- Hides the wall screw and rail ends at each corner of a wall whiteboard. Pushed on from the front by hand, and taken off again without tools.
- Datum: the board's outline corner; x, y inward, z off the wall. Symmetric about the diagonal.
- Rails: outer edges at 4, fronts at z 23, ends at 50.
- Connector: outer wall at 4, rim at z 20.5. Screw well, 20 bore, at (26, 26), rim at z 23.5; the cover seats on it.
- Catches on the connector: notches 10 wide at (44.8, 30.7) and mirrored, ceilings at z 9, in walls 22 degrees off the x and y axes. A barb 5 wide inside the tip, crest at z 11.4.
- A fixed face, front at z 25.9, fills the inner side of a wavy line from (51.8, 14.5) through (40.3, 40.3) to (14.5, 51.8), then along the rails at 14.5.
- Corner radius seen from the front: at least 25.
- Four per board, 80,000 a year.

It has to spring, look finished and cost little, so it is an ABS moulding with a 2.4 mm wall. The tip is rounded to 30 mm and the front edge to 8 mm. The front lies flush with the fixed face, with a gap of about 0.75 mm along the wavy line. The rim ends 0.5 mm off the wall, so an uneven wall is less likely to lift it.

A spigot of 19.6 mm locates the cover in the well. Two hooks, 1.6 mm thick, bend aside by 0.8 mm and snap under the notches. Over 14.7 mm of arm that strains them by 3 x 1.6 x 0.8 / (2 x 14.7²) = 0.9 %, which ABS bears for the odd refitting.

The hooks' barbs are square and would never let go by themselves. So a latch at the tip, 1.8 mm thick, has an eye that rides over the connector's barb. A 12 mm notch in the rim takes a fingernail to free it. The eye needs one slide in the mould.

The part in FreeCAD (millimetres):

```python
"""Corner cover."""

from math import cos, radians, sin, tan
import FreeCAD as App
import Part
from FreeCAD import Vector

DRAFT, FINE_DRAFT = 1, 0.5  # on walls, and on what fits or springs
SLOPE = tan(radians(DRAFT))
PLAY = 0.2
FIT = 0.5
ROOT_R = 0.6  # inside corners of the mouldings
RAIL_D = 20
OVERHANG, CORNER_R, CORNER_EDGE_R = 4, 30, 8
ARC_AT = 9
ARC_R = 63
SEAM_IN, SEAM_KNEE, SEAM_ANGLE = 14, 51.5, 22
SEAM_KNEE_R, SEAM_NOSE_R, SEAM_GAP = 14, 12, 0.3
WALL = 2.4
STAND_OFF = 3  # from the wall to the rails' backs
SHIELD_Z = STAND_OFF + RAIL_D + FIT
CORNER_H = SHIELD_Z + WALL
SKIRT_Z, PRY_W, PRY_H = 0.5, 12, 3  # the cover's rim, and the notch at its tip for a fingernail
WELL_AT = 26
WELL_D = 20
SPIGOT_L, SPIGOT_WALL, SPIGOT_LEAD = 4, 1.4, 0.7
HOOK_AT, HOOK_W, HOOK_T, HOOK_LEAD = 18, 9, 1.6, 30
CATCH_Z, CATCH, BARB_LAND = 9, 0.8, 0.5
BARB_Z = CATCH_Z - PLAY
LATCH_X, LATCH_W, LATCH_T, LATCH_END, LATCH_LEAD = 1.4, 14, 1.8, 8, 1
EYE_Z = 10.5
EYE_W = 6
EYE_H = 3
TIP_AT = CORNER_R - (CORNER_R - OVERHANG - WALL) * cos(radians(45))
TIP = (TIP_AT, TIP_AT, 45)  # x, y and the turn about z
STOCK = 120  # plain shapes are drawn this large, then trimmed
X_AXIS, Z_AXIS = Vector(1, 0, 0), Vector(0, 0, 1)


def placed(shape, x, y, angle):
    """The shape turned about the z axis, then moved to x, y."""
    return shape.rotated(Vector(), Z_AXIS, angle).translated(Vector(x, y, 0))


def edge_at(shape, point):
    """The edge whose middle is nearest to the point."""
    return min(shape.Edges, key=lambda edge: edge.CenterOfMass.distanceToPoint(point))


def polygon_face(points):
    """A flat face with these corners."""
    return Part.Face(Part.makePolygon(points + points[:1]))


def drafted_block(length, width, height, draft):
    """A block centred on the z axis, narrowing upward from z = 0."""
    x, y, narrowing = length / 2, width / 2, height * tan(radians(draft))
    block = Part.makeWedge(
        -x, 0, -y, -y + narrowing, -x + narrowing,
        x, height, y, y - narrowing, x - narrowing,
    )
    return block.rotated(Vector(), X_AXIS, 90)


def inside_seam(gap):
    """All that lies on the board's side of the wavy seam between the cover and the fixed face."""
    a = radians(SEAM_ANGLE)
    nose = SEAM_IN + (SEAM_KNEE - SEAM_IN) * cos(a) / (sin(a) + cos(a))
    knees = (SEAM_KNEE, SEAM_IN), (SEAM_IN, SEAM_KNEE)
    outline = polygon_face([
        Vector(x, y, 0)
        for x, y in [(nose, nose), knees[0], (STOCK, SEAM_IN), (STOCK, STOCK), (SEAM_IN, STOCK), knees[1]]
    ])
    board = outline.makeOffset2D(gap, 2).extrude(Vector(0, 0, CORNER_H))
    knee_edges = [edge_at(board, Vector(*knee, CORNER_H / 2)) for knee in knees]
    board = board.makeFillet(SEAM_KNEE_R + gap, knee_edges)
    nose_edge = edge_at(board, Vector(nose, nose, CORNER_H / 2))
    return board.makeFillet(SEAM_NOSE_R - gap, [nose_edge])


def corner_disc():
    """The quarter-round inner edge of the corner, full size at the front."""
    disc = Part.makeCone(ARC_R - CORNER_H * SLOPE, ARC_R, CORNER_H)
    return placed(disc, ARC_AT, ARC_AT, 225)


def hook_places():
    """A place on each of the seam's two slanted straights, with x toward the board."""
    x = SEAM_KNEE - HOOK_AT * sin(radians(SEAM_ANGLE))
    y = SEAM_IN + HOOK_AT * cos(radians(SEAM_ANGLE))
    return [(x, y, SEAM_ANGLE), (y, x, 90 - SEAM_ANGLE)]


def cover_section(inset):
    """A section through the cover's rounded outside, or with an inset its inside, up to the corner's axis."""
    top = CORNER_H - inset
    edge_r = CORNER_EDGE_R - inset
    centre = Vector(
        inset + (top - edge_r - SKIRT_Z) * SLOPE + edge_r / cos(radians(DRAFT)), CORNER_R, top - edge_r
    )
    start, middle, end = [
        centre + Vector(edge_r * cos(radians(angle)), 0, edge_r * sin(radians(angle)))
        for angle in (180 - DRAFT, (270 - DRAFT) / 2, 90)
    ]
    sides = Part.makePolygon([
        end,
        Vector(CORNER_R, CORNER_R, top),
        Vector(CORNER_R, CORNER_R, SKIRT_Z),
        Vector(inset, CORNER_R, SKIRT_Z),
        start,
    ])
    return Part.Face(Part.Wire([Part.Arc(start, middle, end).toShape()] + sides.Edges))


def cover_shell():
    """The cover's walls and face around the corner, before they are trimmed."""
    section = cover_section(0).cut(cover_section(WALL)).Faces[0]
    axis = Vector(CORNER_R, CORNER_R, 0)
    length = STOCK - CORNER_R
    corner = section.revolve(axis, Z_AXIS, 90)
    sides = [
        section.extrude(Vector(0, length, 0)),
        section.rotated(axis, Z_AXIS, 90).extrude(Vector(length, 0, 0)),
    ]
    face = Part.makeBox(length, length, WALL, Vector(CORNER_R, CORNER_R, SHIELD_Z))
    return corner.multiFuse(sides + [face]).removeSplitter()


def hook_flanks(bottom):
    """The hook's drafted width, from the cover's face down to this height."""
    low = HOOK_W / 2 - (CORNER_H - bottom) * SLOPE
    flanks = polygon_face([
        Vector(-2 * WALL, y, z)
        for y, z in [(-low, bottom), (low, bottom), (HOOK_W / 2, CORNER_H), (-HOOK_W / 2, CORNER_H)]
    ])
    return flanks.extrude(Vector(4 * WALL, 0, 0))


def cover_hook():
    """A spring arm with a ramp and a square barb; it swings out of its notch once the tip's latch has let go."""
    barb = CATCH_Z * SLOPE + CATCH
    front = -SEAM_GAP + (SHIELD_Z - BARB_Z) * SLOPE
    tip = BARB_Z - BARB_LAND - (barb + SEAM_GAP) / tan(radians(HOOK_LEAD))
    root = -SEAM_GAP - HOOK_T
    profile = polygon_face([
        Vector(x, -HOOK_W, z)
        for x, z in [
            (root, SHIELD_Z), (root + (SHIELD_Z - tip) * SLOPE, tip), (-SEAM_GAP, tip),
            (barb, BARB_Z - BARB_LAND), (barb, BARB_Z), (front, BARB_Z), (-SEAM_GAP, SHIELD_Z),
            (-SEAM_GAP - PLAY, SHIELD_Z + WALL / 2), (root - WALL, SHIELD_Z),
        ]
    ])
    arm = profile.extrude(Vector(0, 2 * HOOK_W, 0))
    arm = arm.makeFillet(ROOT_R, [edge_at(arm, Vector(root, 0, SHIELD_Z))])
    return arm.common(hook_flanks(0))


def latch_eye(length):
    """The opening in the latch, widening inward over this length."""
    widening = 2 * length * tan(radians(FINE_DRAFT))
    middle = EYE_Z + EYE_H / 2
    outlines = []
    for x, extra in [(LATCH_X - FIT, 0), (LATCH_X - FIT + length, widening)]:
        y, z = (EYE_W + extra) / 2, (EYE_H + extra) / 2
        outlines.append(Part.makePolygon([
            Vector(x, -y, middle - z),
            Vector(x, y, middle - z),
            Vector(x, y, middle + z),
            Vector(x, -y, middle + z),
            Vector(x, -y, middle - z),
        ]))
    return Part.makeLoft(outlines, True, True)


def cover_latch():
    """A spring arm at the tip, which pushes against the two hooks; its bevelled end finds the connector's rim."""
    middle = LATCH_X + LATCH_T / 2
    arm = drafted_block(LATCH_T, LATCH_W, SHIELD_Z - LATCH_END, FINE_DRAFT)
    arm = arm.rotated(Vector(), X_AXIS, 180).translated(Vector(middle, 0, SHIELD_Z))
    arm = arm.makeChamfer(LATCH_LEAD, [edge_at(arm, Vector(LATCH_X, 0, LATCH_END))])
    # a patch of the cover's face
    length, width = LATCH_T + 3 * ROOT_R, LATCH_W + 3 * ROOT_R
    patch = Part.makeBox(length, width, FIT, Vector(middle - length / 2, -width / 2, SHIELD_Z))
    latch = arm.fuse(patch)
    root = [
        edge_at(latch, Vector(x, y, SHIELD_Z))
        for x, y in [(LATCH_X, 0), (LATCH_X + LATCH_T, 0), (middle, -LATCH_W / 2), (middle, LATCH_W / 2)]
    ]
    return latch.makeFillet(ROOT_R, root).cut(latch_eye(2 * LATCH_T))


pry_notch = drafted_block(CORNER_R, PRY_W, SKIRT_Z + PRY_H, DRAFT)
cover = (
    cover_shell()
    .common(corner_disc())
    .cut(inside_seam(SEAM_GAP))
    .cut(placed(pry_notch, *TIP))
    .fuse(placed(cover_latch(), *TIP))
)
hook = cover_hook()
for place in hook_places():
    cover = cover.fuse(placed(hook, *place))

# Spigot that enters the screw well
outside = WELL_D / 2 - PLAY
inside, narrowing = outside - SPIGOT_WALL, SPIGOT_L * SLOPE
spigot_end = Vector(WELL_AT, WELL_AT, SHIELD_Z - SPIGOT_L)
bore = Part.makeCone(inside + narrowing, inside, SPIGOT_L, spigot_end)
spigot = Part.makeCone(outside - narrowing, outside, SPIGOT_L, spigot_end)
spigot = spigot.makeChamfer(SPIGOT_LEAD, [edge_at(spigot, spigot_end)]).cut(bore)

result = cover.fuse(spigot).removeSplitter()
Part.show(result)
```
